The outer core of a servo motor's stator closes the magnetic path behind nine teeth. It is a 30 mm stack of sixty sheets, which makes 1.2 million sheets a year.

All positions are from the motor's axis. The teeth are 5.4 mm wide, end at 25.2 mm, and stand every 40 degrees from the x axis. Half of a tooth's flux turns off to each side, at 200 Hz. Flat coil bobbins, 15.6 mm wide, reach out to 24.3 mm between axis and core. The stack is pushed over teeth and bobbins along the axis and must grip the teeth.

Four M4 bolts pass at (±25, ±14.5). A 4 mm spring pin at (-14.5, -25) must touch every sheet, to earth it. Resin at least 1 mm thick will cover the outside; its surface is 59.4 mm across flats, with a trough on each diagonal whose floor is 30.3 mm out.

The outline follows the resin's surface 1.2 mm inside it, troughs included, which gives 57 mm across flats and nearly all the iron that the cover allows.

The opening is a nine-sided polygon with its flats 24.5 mm out, 0.2 mm clear of the bobbins. A notch in each flat, 5.36 mm wide and 25.18 mm out, grips its tooth by 0.02 mm a side, so no gap interrupts the flux there.

Half a tooth's flux wants 2.7 mm of iron. At (-28.5, 0) only 2.4 mm remain, so the flux runs a tenth denser there. Beside a 4.5 mm bolt hole, 1.7 mm inside and 1.25 mm outside add up to about 3 mm, so the holes do not throttle the path. The pin's hole is 4 mm, and the pin springs against each sheet's bare cut edge.

The sheet is 0.5 mm varnished M400-50A, stamped: holes and opening first, then the blank.

The model, in build123d:

```python
"""Yoke lamination. A flat for each bobbin, and a notch that grips each tooth."""

from math import cos, radians, sin, sqrt, tan
from build123d import *

STATOR_W = 59.4
TROUGH_AT, TROUGH_R, TROUGH_SPLAY, TROUGH_EDGE = 30.3, 6, 10, 2.5  # corner relief; clears an M5 socket head
CLEARANCE = {2: 2.2, 2.5: 2.7, 3: 3.4, 4: 4.5}
BOLT_X = 25
BOLT_Y = 14.5
DOWEL_D = 4
DOWEL_AT = (-BOLT_Y, -BOLT_X)
TEETH, FIRST_TOOTH = 9, 0
SHEET = 0.5
TOOTH_W = 5.4
YOKE_AT = 24.5
TOOTH_TIP = 25.2
PUNCH_R, SKIN, TIGHT = 0.25, 1.2, 0.02


def polar(r, angle):
    return r * cos(radians(angle)), r * sin(radians(angle))


def corners(x, y):
    return [(x, y), (-x, y), (-x, -y), (x, -y)]


BOLTS = corners(BOLT_X, BOLT_Y)


def turned_by(angle, u, v):
    """The point that lies u out along a spoke at that angle, and v to its left."""
    (ux, uy), (vx, vy) = polar(u, angle), polar(v, angle + 90)
    return ux + vx, uy + vy


def on_rim(sketch, width):
    return [v for v in sketch.vertices() if max(abs(v.X), abs(v.Y)) > width / 2 - 0.01]


def trough_outline(width):
    """The resin's surface: a square with a wide, shallow trough in each corner."""
    apex = (TROUGH_AT + TROUGH_R - TROUGH_R / sin(radians(45 + TROUGH_SPLAY))) / sqrt(2)
    flat = apex - (width / 2 - apex) * tan(radians(TROUGH_SPLAY))
    with BuildSketch() as sketch:
        Polygon(*[turned_by(a, *p) for a in (0, 90, 180, 270) for p in ((width / 2, flat), (apex, apex), (flat, width / 2))], align=None)
        fillet([v for v in sketch.vertices() if abs(abs(v.X) - abs(v.Y)) < 0.01], TROUGH_R)
        fillet(on_rim(sketch, width), TROUGH_EDGE)
    return sketch.sketch


def yoke_outline():
    with BuildSketch() as sketch:
        add(trough_outline(STATOR_W))
        offset(amount=-SKIN)
        with Locations(*BOLTS):
            Circle(CLEARANCE[4] / 2, mode=Mode.SUBTRACT)
        with Locations(DOWEL_AT):
            Circle(DOWEL_D / 2, mode=Mode.SUBTRACT)
    return sketch.sketch


with BuildSketch() as opening:
    RegularPolygon(YOKE_AT, TEETH, major_radius=False, rotation=FIRST_TOOTH + 180 / TEETH)
    with PolarLocations(0, TEETH, FIRST_TOOTH):
        Rectangle(TOOTH_TIP - TIGHT, TOOTH_W - 2 * TIGHT, align=(Align.MIN, Align.CENTER))
    fillet(opening.vertices(), PUNCH_R)
with BuildPart() as part:
    with BuildSketch():
        add(yoke_outline())
        add(opening.sketch, mode=Mode.SUBTRACT)
    extrude(amount=SHEET)

result = part.part
```
